Design the rod that joins a gripper's piston to its two levers. It pushes with 220 N and pulls with 142 N, over a 5.4 mm stroke. Zero is its shoulder, which clamps a 2 mm plate with a 9.1 mm hole against the piston.

Behind the plate, the piston has a 9 H7 seat 3.5 deep, then an M8 x 1 thread to 11 deep. Ahead, with the rod fully back, a 12 mm hole in the anodised housing runs from 10.55 to 15.0, with a lip seal just behind it; the free lip is 11.5 mm across. The levers' forks come in from opposite sides and lie one on the other, 3.6 mm thick together. They straddle a 3 mm cross pin centred at 20.1. Each fork is 6.4 mm wide and swings 11.7 degrees either way from square to the rod, about a pivot 13 mm off its axis. A fixed plate stands at 29.3. A magnet sits beside the piston. We need 6,000 a year.

303 stainless turns well, resists damp air and leaves the magnet's field alone. The shank is ground to 11.93 mm for the 12 mm hole and its seal. The pilot is ground in the same holding, at 8.98 mm and 5 long, so 3 mm of it enters the piston's seat and centres it. An M8 x 1 stud follows, with a 6.6 mm relief neck.

The front end is turned down to 11 mm, so its slotted edges pass the 11.5 mm seal lip without cutting it. This part starts at 15.4 mm, so in use it stays out of the hole. The slot is 4.2 mm wide, 0.3 clear on each side of the forks, and flares at both sides to guide them in.

The pin hole is reamed to 2.97 mm for a press fit. Across the slot the pin sees 220 x 4.2 / 4 = 231 N mm, about 87 MPa. The rod ends 23.6 mm ahead of its shoulder, so at full stroke it stops 0.3 mm short of the fixed plate.

The model, in FreeCAD:

```python
"""Rod. Along z from the shoulder that clamps the 2 mm plate, toward the forks."""

import FreeCAD as App
import Part
from FreeCAD import Vector
from math import radians, sqrt, tan

DRILL_POINT = 118
EDGE = 0.3  # chamfers at fits and broken edges
RECESS_DEPTH = 3
LEAD_IN, LEAD_ANGLE = 0.8, 30  # on the rod and the forks, and at the way to the rod seal
PIVOT_X = 46.3
PRESS = 0.03
COVER_L = 5
RING_T = 1
PISTON_L = 12.5
CAP_T = 2
ROD_D = 11.93
STUD_M = 8
STUD_L = 13.2
STUD_NECK_D = 6.6
STUD_NECK_L = 1.6
PILOT_D = 9
PILOT_PLAY = 0.02
PILOT_L = 5
ROD_PIN_D = 3
ROD_TIP = 3.5
ROD_SLOT_W = 4.2
ROD_SLOT_DEPTH = 8.2
ROD_NOSE_D = 11  # the slotted end passes the seal's lip without touching it
STROKE = 5.4  # a little more than the gripper's fingers need, for the linkage's play
COVER_X = RECESS_DEPTH + RING_T  # back of the cylinder's rear cover; each _X is from the housing's rear face
PISTON_X = COVER_X + COVER_L  # the piston's rear face with the rod fully back
SHOULDER_X = PISTON_X + PISTON_L + CAP_T
ROD_PIN_AT = PIVOT_X - STROKE / 2 - SHOULDER_X
ROD_L = ROD_PIN_AT + ROD_TIP
ROD_NOSE_AT = ROD_L - ROD_SLOT_DEPTH
THREAD_FROM = PILOT_L + STUD_NECK_L
LEAD_RISE = LEAD_IN * tan(radians(LEAD_ANGLE))


def point_length(d):
    return d / 2 / tan(radians(DRILL_POINT / 2))


def facing(at, way):
    """A placement at a hole's mouth, with its z axis into the work."""
    return App.Placement(at, App.Rotation(Vector(0, 0, 1), way))


def polygon_face(points):
    return Part.Face(Part.makePolygon(points + points[:1]))


def turned(profile):
    """A solid turned about z, from its profile as (radius, z)."""
    face = polygon_face([Vector(0, radius, z) for radius, z in profile])
    return face.revolve(Vector(0, 0, 0), Vector(0, 0, 1), 360)


def hole_shape(d, depth, mouth_d):
    """What a drill leaves, along z: a chamfered mouth, the hole, and the drill's point."""
    r, mouth_r = d / 2, mouth_d / 2
    tip = depth + point_length(d)
    return turned([(0, 0), (mouth_r, 0), (r, mouth_r - r), (r, depth), (0, tip)])


def rod_slot_flank():
    """Across the rod, as (x, y); it flares out past the nose at both ends."""
    wall, flat = ROD_SLOT_W / 2, sqrt(ROD_NOSE_D ** 2 - ROD_SLOT_W ** 2) / 2 - LEAD_IN
    return [(wall + 2 * LEAD_RISE, -flat - 2 * LEAD_IN), (wall, -flat), (wall, flat), (wall + 2 * LEAD_RISE, flat + 2 * LEAD_IN)]


r, stud, neck, pilot, nose = ROD_D / 2, STUD_M / 2, STUD_NECK_D / 2, (PILOT_D - PILOT_PLAY) / 2, ROD_NOSE_D / 2
rod = turned([
    (0, -STUD_L), (neck, -STUD_L), (stud, -STUD_L + stud - neck), (stud, -THREAD_FROM), (neck, -THREAD_FROM),
    (neck, -PILOT_L), (pilot - EDGE, -PILOT_L), (pilot, EDGE - PILOT_L), (pilot, 0), (r, 0), (r, ROD_NOSE_AT - LEAD_IN),
    (nose, ROD_NOSE_AT), (nose, ROD_L - EDGE), (nose - EDGE, ROD_L), (0, ROD_L),
])

# Slot for the levers' forks, flared at both sides where they come in, and the hole for the pin across it
outline = rod_slot_flank() + [(-x, -y) for x, y in rod_slot_flank()]
slot = polygon_face([Vector(x, y, ROD_NOSE_AT) for x, y in outline]).extrude(Vector(0, 0, ROD_SLOT_DEPTH))
rod = rod.cut(slot)

wall = ROD_SLOT_W / 2
slot_mouth = polygon_face([
    Vector(-wall, -r, ROD_L - EDGE),
    Vector(wall, -r, ROD_L - EDGE),
    Vector(wall + EDGE, -r, ROD_L),
    Vector(-wall - EDGE, -r, ROD_L),
]).extrude(Vector(0, 2 * r, 0))
rod = rod.cut(slot_mouth)

pin_hole = hole_shape(ROD_PIN_D - PRESS, ROD_D, ROD_PIN_D + 2 * EDGE)
pin_hole.Placement = facing(Vector(-nose, 0, ROD_PIN_AT), Vector(1, 0, 0))
rod = rod.cut(pin_hole)

result = rod.removeSplitter()
Part.show(result)
```
